- Carries the turn of a door handle through an oven's door to the latch cam behind it.
- Datum: the rear face of the handle's hub, on the axis of rotation.
- The handle is bakelite, moulded over this part. Its hub is 20 mm square and 39 mm deep, forward from the datum.
- A brass bush with a 10 mm bore guides it from 0.6 to 32.6 mm behind the datum.
- A cross pin, 3 mm across, swings in the bush's rear end and stops the turn at 0° and 90°. It bears on a floor 28.6 mm behind the datum, against a spring washer's 70 N under the handle.
- The cam is 8 mm thick, with its front face 43.6 mm behind the datum. Its hole is 10.2 mm across, with two flats 7.15 mm apart. It must come off for service.
- Loads: 30 N by hand at 100 mm, taken by the stop pin; 59 N along the axis from the cam.
- Warm, dry air; 1,200 a year.

Handle and cam must keep the same angle for years, so both are keyed by flats on one shaft. It is turned from stainless 303, which cuts freely and runs on brass without plating. The diameter is 9.94 mm, for 0.06 mm of play in the bush.

At the rear, flats 7 mm apart end in a shoulder that sets the cam's place. The shaft stops 0.2 mm inside the cam's rear face, so a screw and washer clamp the cam, not the shaft's end. The screw enters an M5 hole.

At the front, 28 mm lie in the handle. Flats there carry the turning force, and a groove 1 mm deep keeps the bakelite from sliding off. In torsion, the groove is the weakest section: 30 N x 100 mm / (π x 7.94³ / 16) = 31 MPa.

The stop pin's hole is 30.1 mm behind the hub, so the pin touches the bush's floor and holds the washer's 70 N. That exceeds the cam's 59 N, so the shaft does not shift when latched.

The part in OpenSCAD (millimetres):

```openscad
// Latch spindle. z = 0 at the handle's hub. Flats key it into the handle and the cam.

$fn = 96;
eps = 0.01;

PITCH = 0.8;  // ISO 261: M5 coarse
DOOR_D = 30;
DOOR_Y = -63;
ROSE_T = 2;
WAVE_ROOM = 0.6;
HANDLE_Y = DOOR_Y - ROSE_T - WAVE_ROOM;
SPINDLE_D = 10;
SPINDLE_FLATS = 7;
SPINDLE_GRIP = 28;
SPINDLE_TAP = [5, 9, 12];  // tapped hole: size, depth of thread and of drill
STOP_PIN_D = 3;
STOP_SECTOR = 4;
LATCH_PIN_Y = DOOR_Y + DOOR_D - STOP_SECTOR + STOP_PIN_D / 2;
CAM_Y = -22;
CAM_T = 8;
CAM_SEAT = HANDLE_Y - CAM_Y;
SPINDLE_END = HANDLE_Y - CAM_Y - CAM_T + 0.2;
SPINDLE_KEYS = [
    [SPINDLE_FLATS, SPINDLE_END, CAM_SEAT],
    [SPINDLE_FLATS, SPINDLE_GRIP, SPINDLE_GRIP - 12]
];  // flats: across, end, shoulder

// A blind hole down from the origin, with the point that a drill of 140 degrees leaves.
module drilled(d, depth) {
    rotate_extrude()
        polygon([[0, eps], [d / 2, eps], [d / 2, -depth], [0, -depth - d / 2 * tan(20)]]);
}

// A blind tapped hole down from the origin, its mouth countersunk.
module tapped(d, thread_depth, drill_depth) {
    rotate_extrude()
        polygon([
            [0, eps], [d / 2 + 0.25, eps], [d / 2 + 0.25, 0],
            [d / 2, -0.25], [d / 2, -thread_depth], [0, -thread_depth]
        ]);
    drilled(d - PITCH, drill_depth);
}

// What the cutter takes from both sides of a shaft along z.
module flats(across, end, shoulder) {
    past_end = end + sign(end - shoulder) * eps;
    for (side = [-1, 1])
        translate([side * across, 0, (past_end + shoulder) / 2])
            cube([across, 4 * across, abs(past_end - shoulder)], center = true);
}

r = SPINDLE_D / 2 - 0.03;
nose = [[0, SPINDLE_END], [r - 0.5, SPINDLE_END], [r, SPINDLE_END + 0.5]];
groove = [[r, 8], [r - 1, 8], [r - 1, 11], [r, 11]];

difference() {
    rotate_extrude()
        polygon(concat(nose, groove, [[r, SPINDLE_GRIP], [0, SPINDLE_GRIP]]));

    for (key = SPINDLE_KEYS)
        flats(key[0], key[1], key[2]);

    translate([0, 0, SPINDLE_END])
        rotate([180, 0, 0])
            tapped(SPINDLE_TAP[0], SPINDLE_TAP[1], SPINDLE_TAP[2]);

    translate([0, 0, HANDLE_Y - LATCH_PIN_Y])
        rotate([90, 0, 0])
            cylinder(d = STOP_PIN_D, h = 2 * SPINDLE_D, center = true);
}
```
